Left half of a toy disc launcher's housing, 100,000 a year. Datum: u rearward along the barrel, w above the disc plane, y out from the seam, in mm.

- Right half: lip 0.65 thick, 1.3 long; pilots for 2.6 screws at (u, w) (0.5, 11.3), (26, −51), (100.5, 6), (65, −51).
- Muzzle: neck to y 19, w −6.6 to 5.6; flange to y 21.5, w −10 to 7.2, u −3.9 to −1.3; round rear face, 20.6 in radius, at u −6.1, just before the front wall. A child pushes 50 N down at u −30.
- Launch floor: w −4 to −2, y 25; tabs 8 long at u 21 and 76, to y 29.5.
- Magazine: 39.2 diameter at u 70; behind it a sliding shoe, 9 wide, to u 90.7.
- Handle end: y 12, w −4.6 to 2.3 at its tip, u 107.7; it rises rearward at about 26° and crosses the rear wall at about w −3 to 4.
- Side band: lies on y 28; 5.2 bosses, 6 deep, at (91, −23), (91, −42).
- Rear body: meets at u 98, below w −24.
- Feed unit inside: u 43 to 94, y 25, down to w −30; its motor and clamp, y 14, to −60.
- Chassis: bears up at w −56, u 54 to 61.

The half has to locate many neighbours at once, so I mould it in ABS with all seats formed in one tool: 1.8 mm walls, parted on the seam, drafted 1° away from it.

The muzzle's push is the main load. Its lever to the front wall is about 25 mm. The flange's top draws the wall forward at w 6.5, and the muzzle's rear face presses it back at about w −17, where the flat front ends, so the wall sees a pair of 50 x 25/23.5 = 53 N, shared with the right half. The opening therefore fits the neck with 0.15 mm, and the wall stays whole in front of the flange.

A rebate 1.5 mm deep takes the right half's lip. Screws enter from this side through 5.4 mm wells, and their heads sit on 2 mm of plastic near the seam, so 8 mm screws reach. Pockets with 0.12 mm of play hold the floor's tabs. Two sockets behind the side wall take the band's bosses, and their screws come from inside, out of sight. Three shallow gills mark the cheek.

The part in CadQuery (millimetres):

```python
"""Launcher left. Here x, y and z are the brief's u, w and y.

Only the handle's points are in the car's level frame, x back from the front axle and z up from the ground; on_launcher brings them into u and w.
"""

import math
import cadquery as cq

WALL = 1.8  # main shells
THIN = 1.6  # covers and small shells
RIB = 1.3
DRAFT = 1
RIB_DRAFT = 0.6
EDGE = 1.2  # outside edges
LAP = 1.5  # depth of the lapped seam
SKIN = 0.95  # ribs and bosses end this far under the outside
CLEAR, WELL, PILLAR = 2.8, 5.4, 7.8
SEAT = 2  # plastic under a screw's head
BARREL_Z, PITCH = 129, 7
HOUSING_SIDE = [(-6, 22), (-6, -17.5), (19, -62), (48, -62), (84, -11), (84, 22)]
HOUSING_SECTION = [(0, 16.3), (14, 16), (26, 10), (31, 3), (36, -15), (36, -30), (34, -43), (26, -56.5), (0, -57)]
CHEEK_SIDE = [(4, 11), (3, -15), (11.5, -32), (13.5, -45), (61, -45), (88, -7), (112, -7), (112, 18.3)]
CHEEK_SECTION = [(0, 22), (10, 20.5), (26.5, 12.5), (33.5, 5), (38.5, -14), (38.5, -29), (37.3, -40.5), (33, -48), (0, -49)]
BORDER_SIDE, BORDER_STEP = [(-4.3, 9.5), (-4, -17.5), (10.2, -43), (22, -43), (22, 9.5)], 1.2  # the cheek's stepped front edge
RIDGE_SIDE, RIDGE_Y = [(-5, 8), (-5, 19.5), (-2, 22.5), (40, 22.5), (51, 14.5), (51, 8)], 8
RIDGE_TABS, TAB_Y = [[(19, 21), (19, 24.3), (35, 24.3), (35, 21)], [(36.5, 21), (36.5, 24.3), (39.5, 24.3), (40.5, 21)]], 4
CHIN_W, CHIN_R, CHIN_U, CHIN_SLOT, CHIN_BEVEL = -41.5, 11.5, -9.5, 8, 1.6
SEAM_U = 98  # where launcher and body meet under the band
WAIST_SIDE = [(62, -2), (105, -2), (105, -21.3), (SEAM_U, -23.6), (SEAM_U, -69), (83, -69), (91, -59), (83, -48), (82, -42), (62, -36)]
WAIST_Y = 28
KEEL_SIDE, KEEL_Y = [(42, -27), (97, -27), (97, -68), (64, -68), (64, -56), (42, -56)], 22
KEEL_SLOT = [(68, -58), (86, -58), (87, -60.5), (83.5, -64), (68, -64)]
GILL, GILL_PITCH, GILL_DEPTH = [(8.5, -14.5), (12.5, -13), (21, -29), (21, -32.5), (17, -34), (17, -29.5)], 11, 0.8
HOUSING_SCREWS = [(0.5, 11.3), (26, -51), (100.5, 6), (65, -51)]
BAND_SCREWS_FRONT = [(91, -23), (91, -42)]
BAND_BOSS_H = 6
SLOT_TOP = 4
SLOT_BOTTOM = -5
NECK_Y = 19
NECK_FLANGE = -3.9
STACK_U = 70
MAGAZINE_D = 39.2
MAGAZINE_TOP = 76
SHOE_W = 9
SHOE_X = 18.9
SHOE_T = 1.8
HANDLE_SIDE = [(107.2, 118.2), (213, 156), (247, 124.3), (233.3, 121.5), (211.5, 147.1), (106.3, 111.3)]
HANDLE_PLAN = [(90, 12), (183, 12), (195, 16), (214, 16), (252, 22.5)]  # x, half-width
PLATE = 2  # floors and lids of the mechanism
FLOOR_W = -4
CHANNEL_H = 5
FLOOR_Y = 25
FLOOR_TABS = [21, 76]
FLOOR_TAB_L = 8


def tan(angle):
    return math.tan(math.radians(angle))


def toward(point, length, angle):
    return point[0] + length * math.cos(math.radians(angle)), point[1] + length * math.sin(math.radians(angle))


def turned(point, origin, angle):
    return toward(toward(origin, point[0], angle), point[1], angle + 90)


def on_launcher(x, z):
    return turned((x, z - BARREL_Z), (0, 0), PITCH)


COVER_W = FLOOR_W + PLATE + CHANNEL_H
MAGAZINE_H = MAGAZINE_TOP - COVER_W - PLATE
MAGAZINE_FLARE = MAGAZINE_H * tan(RIB_DRAFT)


def set_in(points, inset):
    """The corners of a polygon whose sides have moved in by inset; a side that shrinks to nothing drops out."""
    points = [cq.Vector(x, y) for x, y in points]
    following = [*points[1:], points[0]]
    sides = [(a, (b - a).normalized()) for a, b in zip(points, following)]
    hand = math.copysign(1, sum(a.cross(b).z for a, b in zip(points, following)))
    sides = [(at + cq.Vector(-way.y, way.x) * (hand * inset), way) for at, way in sides]
    while True:
        corners = [p + u * ((q - p).cross(v).z / u.cross(v).z) for (p, u), (q, v) in zip([sides[-1], *sides], sides)]
        lengths = [(b - a).dot(way) for a, b, (_, way) in zip(corners, [*corners[1:], corners[0]], sides)]
        if min(lengths) > 0.8:
            return [(p.x, p.y) for p in corners]
        del sides[lengths.index(min(lengths))]


def oblong(x0, x1, y0, y1):
    return [(x0, y0), (x1, y0), (x1, y1), (x0, y1)]


def prism(points, z0, z1, angle=DRAFT):
    """The polygon drawn from z0 to z1, narrowing by the draft angle on its way."""
    base = [(x, y, z0) for x, y in points]
    top = [(x, y, z1) for x, y in set_in(points, abs(z1 - z0) * tan(angle))]
    sides = zip(base, [*base[1:], base[0]], [*top[1:], top[0]], top)
    faces = [cq.Face.makeFromWires(cq.Wire.makePolygon(list(loop), close=True)) for loop in (base, top, *sides)]
    return cq.Workplane(obj=cq.Solid.makeSolid(cq.Shell.makeShell(faces)))


def rounded_prism(points, z0, z1, radius):
    """A straight prism with rounded corners."""
    return cq.Workplane(origin=(0, 0, z0)).polyline(points).close().extrude(z1 - z0).edges("|Z").fillet(radius)


def rib(points, tip, root):
    """A rib or a pocket: the polygon is its size at the tip, and it widens toward the root."""
    return prism(points, tip, root, -RIB_DRAFT)


def boss(points, d, tip, root):
    length = root - tip
    cones = [
        cq.Solid.makeCone(d / 2, d / 2 + length * tan(RIB_DRAFT), length, cq.Vector(x, y, tip), cq.Vector(0, 0, 1))
        for x, y in points
    ]
    return cq.Workplane(obj=cq.Compound.makeCompound(cones))


def bore(points, d, z0, z1):
    """Straight holes from z0 to z1."""
    return cq.Workplane(origin=(0, 0, z0)).pushPoints(points).circle(d / 2).extrude(z1 - z0)


def trim_to_section(part, section, inset):
    """Keeps what lies inside a cross-section of (half-width, height) points, mirrored about the parting."""
    both = [(-z, y) for z, y in section] + [(z, y) for z, y in section[::-1] if z]
    return part.intersect(cq.Workplane("ZY").polyline(set_in(both, inset)).close().extrude(400, both=True))


def soften(part, radius, crease=8):
    """Rounds the sharp edges, but not those on the parting; shallow creases stay."""
    faces = [(face.normalAt(), face.Edges()) for face in part.faces().vals()]

    def sharp(edge):
        normals = [normal for normal, edges in faces if any(edge.isSame(e) for e in edges)]
        return edge.Center().z > 0.01 and math.degrees(normals[0].getAngle(normals[-1])) > crease

    return part.edges().filter(sharp).fillet(radius)


def lump(side, half_width, inset, section=(), edge=EDGE):
    """Half of a faceted form: its side view drawn out from the parting, and cut to its cross-section."""
    part = prism(set_in(side, inset), 0, half_width - inset)
    if section:
        part = trim_to_section(part, section, inset)
    if edge and not inset:
        part = soften(part, edge)
    return part


def chin_form(inset):
    chin = (
        cq.Workplane()
        .cylinder(60, CHIN_R - inset)
        .rotate((0, 0, 0), (0, 1, 0), 90)
        .translate((10, CHIN_W, 0))
        .intersect(prism(oblong(CHIN_U + inset, 20, CHIN_W - 20, CHIN_W + 20), 0, 20, 3))
    )
    if not inset:
        chin = chin.faces("<X").edges("not %LINE").chamfer(CHIN_BEVEL)
    return chin


def launcher_form(inset):
    return (
        lump(HOUSING_SIDE, 45, inset, HOUSING_SECTION)
        .union(lump(BORDER_SIDE, 45, inset, [(max(y - BORDER_STEP, 0), w) for y, w in CHEEK_SECTION], 0.8))
        .union(lump(CHEEK_SIDE, 45, inset, CHEEK_SECTION, 1.6))
        .union(lump(RIDGE_SIDE, RIDGE_Y, inset))
        .union(lump(WAIST_SIDE, WAIST_Y, inset, edge=0))
        .union(lump(KEEL_SIDE, KEEL_Y, inset, edge=0))
        .union(chin_form(inset))
    )


def tie(at, angle, d, z0, z1):
    """Joins a boss that stands close to a wall fully to it, so that no slit is left between them."""
    return rib([turned(p, at, angle) for p in oblong(0, d + 1, 0.1 - d / 2, d / 2 - 0.1)], z0, z1)


def lapped_seam(room):
    """The rebate in the left half, for the lip on the right."""
    rim = room.faces("<Z").val().outerWire()
    outer = rim.offset2D(0.8, "intersection")[0]
    inner = rim.offset2D(-0.1, "intersection")[0]
    return cq.Workplane(obj=cq.Solid.extrudeLinear(outer, [inner], cq.Vector(0, 0, LAP)))


def launcher_notches():
    strap = [on_launcher(*p) for p in (HANDLE_SIDE[0], toward(HANDLE_SIDE[0], 12, 19.7), toward(HANDLE_SIDE[-1], 12, 18.8), HANDLE_SIDE[-1])]
    magazine = (
        cq.Workplane()
        .cylinder(17, MAGAZINE_D / 2 + 0.1)
        .rotate((0, 0, 0), (1, 0, 0), 90)
        .translate((STACK_U, 18, 0))
    )
    return (
        prism(oblong(-12, NECK_FLANGE + 0.7, SLOT_BOTTOM - THIN - 0.15, SLOT_TOP + THIN + 0.15), -WALL, NECK_Y + 0.15)  # muzzle
        .union(prism(set_in(strap, -0.15), -WALL, HANDLE_PLAN[0][1] + 0.15))  # handle
        .union(prism(oblong(CHIN_U - 2, CHIN_U + 0.9, CHIN_W - 0.7, CHIN_W + 0.7), -WALL, CHIN_SLOT))
        .union(magazine)
        .union(prism(oblong(STACK_U, STACK_U + SHOE_X + SHOE_T + MAGAZINE_FLARE + 0.9, 11, 24), -WALL, SHOE_W / 2 + 1))  # follower's shoe
    )


fittings = (
    boss(HOUSING_SCREWS, PILLAR, 0, 40)
    .union(tie(HOUSING_SCREWS[0], 180, PILLAR, 0, 40))
    .union(tie(HOUSING_SCREWS[1], 270, PILLAR, 0, 40))
    .union(boss(BAND_SCREWS_FRONT, WELL + 2 * RIB, WAIST_Y - BAND_BOSS_H - SEAT, WAIST_Y))
)
for u in FLOOR_TABS:  # pockets for the launch floor
    fittings = fittings.union(
        rib(oblong(u - FLOOR_TAB_L / 2 - 1.5, u + FLOOR_TAB_L / 2 + 1.5, FLOOR_W - 1.5, FLOOR_W + PLATE + 1.5), FLOOR_Y + 0.2, 40)
    ).cut(
        prism(oblong(u - FLOOR_TAB_L / 2 - 0.15, u + FLOOR_TAB_L / 2 + 0.15, FLOOR_W - 0.12, FLOOR_W + PLATE + 0.12), FLOOR_Y, 40, RIB_DRAFT)
    )
fittings = fittings.intersect(launcher_form(SKIN))

gill_floor = lump(CHEEK_SIDE, 45, GILL_DEPTH, CHEEK_SECTION)
room = launcher_form(WALL)

half = launcher_form(0)
for tab in RIDGE_TABS:
    half = half.union(prism(tab, 0, TAB_Y))
for k in range(3):
    gill = rounded_prism([(u + k * GILL_PITCH, w) for u, w in GILL], 34, 42, 0.6)
    half = half.cut(gill.cut(gill_floor))
half = (
    half.cut(room)
    .union(fittings)
    .cut(lapped_seam(room))
    .cut(launcher_notches())
    .cut(rounded_prism(KEEL_SLOT, KEEL_Y - WALL - 1, KEEL_Y + 1, 0.6))
)

# The screws enter by wells in the left half
half = half.cut(boss(HOUSING_SCREWS, WELL, SEAT, 40)).cut(bore(HOUSING_SCREWS, CLEAR, -LAP, SEAT))
half = half.cut(boss(BAND_SCREWS_FRONT, WELL, WAIST_Y - BAND_BOSS_H, WAIST_Y + 1)).cut(
    bore(BAND_SCREWS_FRONT, CLEAR, WAIST_Y - BAND_BOSS_H - SEAT, WAIST_Y - BAND_BOSS_H)
)

result = half
```
